A contactor's magnet draws this slide 4.2 back; it moves five sprung contact bridges. Millimetres, z forward from the contactor's back.
- Drive: a spring leaf, 21 long in x, on a plate at z = 48.7. Its 0.3 thick wings start at x = ±7, 1.3 above the plate; an 8.4 rivet head between them is equally high. Load 14 N.
- Return springs, 5.5 across, at x = ±14.6, z = 48.7.
- Power bridges at x = 0, ±14.3: 1.2 thick, 6 wide, waist 4.6, backs at z = 59.8; 4 mm springs, 5.3 long, in front.
- Auxiliary bridges: 0.6 thick, 4.4 wide, waist 3.2. At x = −5.35: back at 80.3, spring 4.9 in front. At x = 5.35: front at 84.6, spring 3.7 behind.
- Bridges yield 1.2.
- Insulating walls at z = 52.5 to 54 (the forward stop) and 69 to 70.5 need small openings.
- Indicator window: 18.8 x 5.5, y = −4 to 1.5, z = 92.7. Add-ons hook into a 5 wide mouth there, or couple at the sides.

The slide must insulate next to arcs and keep its size, so it is PBT-GF30 V0, moulded with the parting in its middle plane. Every window then opens straight into the tool.

A cross bar 41 mm wide and 7.5 mm thick joins three pole frames and stops against the rear wall. Necks of only 6 x 3.2 mm pass that wall, and just the middle one goes on through the second.

Each bridge window is wide at the spring's end, 6.4 mm for the power bridges, so the bridge can be put in. At the seat it narrows to 5 mm and guides the 4.6 mm waist. Pegs centre the springs.

The bar has a T-slot, 16 mm wide at its mouth. The leaf's wings slide in and bear on ledges 1.3 mm thick, and the rivet head has room between them. In front, a 17.4 x 4.1 mm tip shows the state and carries two claws for the add-on. Pegs at both ends of the bar can drive a block at the side.

CAD program (CadQuery, mm):

```python
"""Carrier. Three pole frames on a cross bar."""

import math
import cadquery as cq

HALF_W = 22.5
WALL = 1.5
DRAFT = 0.5
PLAY = 0.2
GAP, WIPE = 3, 1.2  # contact gap and overtravel
STROKE = GAP + WIPE
INNER_X = 20.9
POLE_PITCH = 14.3
POLES = (-POLE_PITCH, 0, POLE_PITCH)
NOTCH_Y = 2.5
LAND_Z = 92.7
AUX_PITCH = 10.7
NO_X, NC_X = [k * AUX_PITCH for k in (-0.5, 0.5)]
WINDOW_X, WINDOW_Y, LUG_X, TIP_PLAY = 9.4, (-4, 1.5), (2.5, 6.5), 0.7
FLOOR_Z = (52.5, 54)
CARRIER_Y = 3.75
COLUMN_W = 8.8
NECK = (6, 3.2)
SILL_T = 1.2
HEAD_X = 9.1
CLAW_X, CLAW_Z, DRIVE_X, DRIVE_Z = 4.5, (89.5, 91.3), (20.1, 21.1), (52.9, 55.1)
POWER_T = 1.2
POWER_TIP = (4, 0.8)
AUX_T = 1
AUX_SEAT = 75.3
AUX_TIP = (3, 0.5)
POWER_BRIDGE = dict(t=1.2, waist=4.6, wide=6)
AUX_BRIDGE = dict(t=0.6, waist=3.2, wide=4.4)
POWER_SILL = FLOOR_Z[1] + POWER_T + 2 * POWER_TIP[1] + GAP
AUX_SILL = AUX_SEAT + AUX_T + 2 * AUX_TIP[1] + GAP
POWER_LINTEL, AUX_LINTEL = POWER_SILL + 6.5, AUX_SILL + 5.5
YOKE_Z = 41.5
ARMATURE_T = 2.5
FRONT_AIR = 0.5
FRONT_FACE = YOKE_Z + STROKE + FRONT_AIR
CARRIER_Z = FRONT_FACE + ARMATURE_T
LEAF_LIFT = 1.3
RETURN_X = 14.6
RETURN_PEG = 4.4
UP = 1
DOWN = -1


def about(width, middle=0):
    return middle - width / 2, middle + width / 2


def both(half):
    return -half, half


def side(sign, span):
    return sorted(sign * v for v in span)


def boss(x, y, z, pull=UP, draft=DRAFT):
    """A block drafted for steel that leaves along pull; the spans hold at its root."""
    width, depth, height = (high - low for low, high in (x, y, z))
    middle = tuple((low + high) / 2 for low, high in (x, y, z))
    lean = depth * math.tan(math.radians(draft))
    plane = cq.Plane(origin=middle, xDir=(1, 0, 0), normal=(0, 0, pull))
    return cq.Workplane(plane).wedge(width, depth, height, lean, lean, width - lean, height - lean)


def pocket(x, y, z, pull=UP):
    """A drafted hollow that opens along pull; the spans hold at its floor."""
    return boss(x, y, z, pull, -DRAFT)


def pins(places, d, z):
    return cq.Workplane("XY", origin=(0, 0, z[0])).pushPoints(places).circle(d / 2).extrude(z[1] - z[0])


head, half, neck = AUX_LINTEL + WALL, (0, CARRIER_Y), (0, NECK[1] / 2)
windows = [(x, POWER_SILL, POWER_LINTEL, POWER_BRIDGE) for x in POLES] + [
    (NO_X, AUX_SILL, AUX_LINTEL, AUX_BRIDGE),
    (NC_X, AUX_LINTEL, AUX_SILL, AUX_BRIDGE),
]

carrier = boss(both(INNER_X - 0.4), half, (CARRIER_Z, FLOOR_Z[0]))
for x in POLES:
    carrier = carrier.union(
        boss(about(NECK[0], x), neck, (FLOOR_Z[0] - 1, POWER_SILL if x else AUX_SILL))
    ).union(boss(about(COLUMN_W, x), half, (POWER_SILL - SILL_T, POWER_LINTEL + WALL)))
carrier = carrier.union(boss(both(HEAD_X), half, (AUX_SILL - WALL, head)))
for s in (1, -1):  # pegs in the side notches drive a side block or an interlock
    carrier = carrier.union(
        boss(side(s, DRIVE_X), (0, NOTCH_Y - 0.4), (CARRIER_Z, DRIVE_Z[1]))
    ).union(boss(side(s, (DRIVE_X[0], HALF_W - 0.4)), (0, NOTCH_Y - 1), DRIVE_Z))

carrier = (
    carrier.cut(pocket(both(1.3), (0.5, CARRIER_Y), (AUX_SILL, AUX_LINTEL)))
    .cut(pocket(both(8), half, (FRONT_FACE, CARRIER_Z + 2)))  # T-slot for the coupling leaf
    .cut(pocket(both(10.7), half, (CARRIER_Z + LEAF_LIFT, CARRIER_Z + LEAF_LIFT + 1)))
)
for x, sill, lintel, bridge in windows:  # a bridge enters at the wide end and is guided by its waist
    guide = sill + math.copysign(bridge["t"] + WIPE + 0.5, lintel - sill)
    carrier = carrier.cut(
        pocket(about(bridge["waist"] + 2 * PLAY, x), half, sorted((sill, lintel)))
    ).cut(pocket(about(bridge["wide"] + 2 * PLAY, x), half, sorted((guide, lintel))))
carrier = carrier.mirror("XZ", union=True)

for x, _, lintel, bridge in windows:  # spring pegs
    carrier = carrier.union(pins([(x, 0)], bridge["waist"] - 1.5 * bridge["t"], about(1.6, lintel)))
carrier = carrier.union(pins([(-RETURN_X, 0), (RETURN_X, 0)], RETURN_PEG, about(2, CARRIER_Z)))

tip = (WINDOW_Y[0] + TIP_PLAY, WINDOW_Y[1] - TIP_PLAY)
for y, pull in (((tip[0], 0), DOWN), ((0, tip[1]), UP)):  # shows the state; its two claws pull the slider of a clip-on block
    carrier = carrier.union(boss(both(WINDOW_X - TIP_PLAY), y, (head - 1, CLAW_Z[1]), pull))
    for s in (1, -1):
        carrier = carrier.union(boss(side(s, LUG_X), y, (head, LAND_Z - PLAY), pull))
    carrier = carrier.cut(pocket(both(CLAW_X), y, CLAW_Z, pull))

result = carrier
```
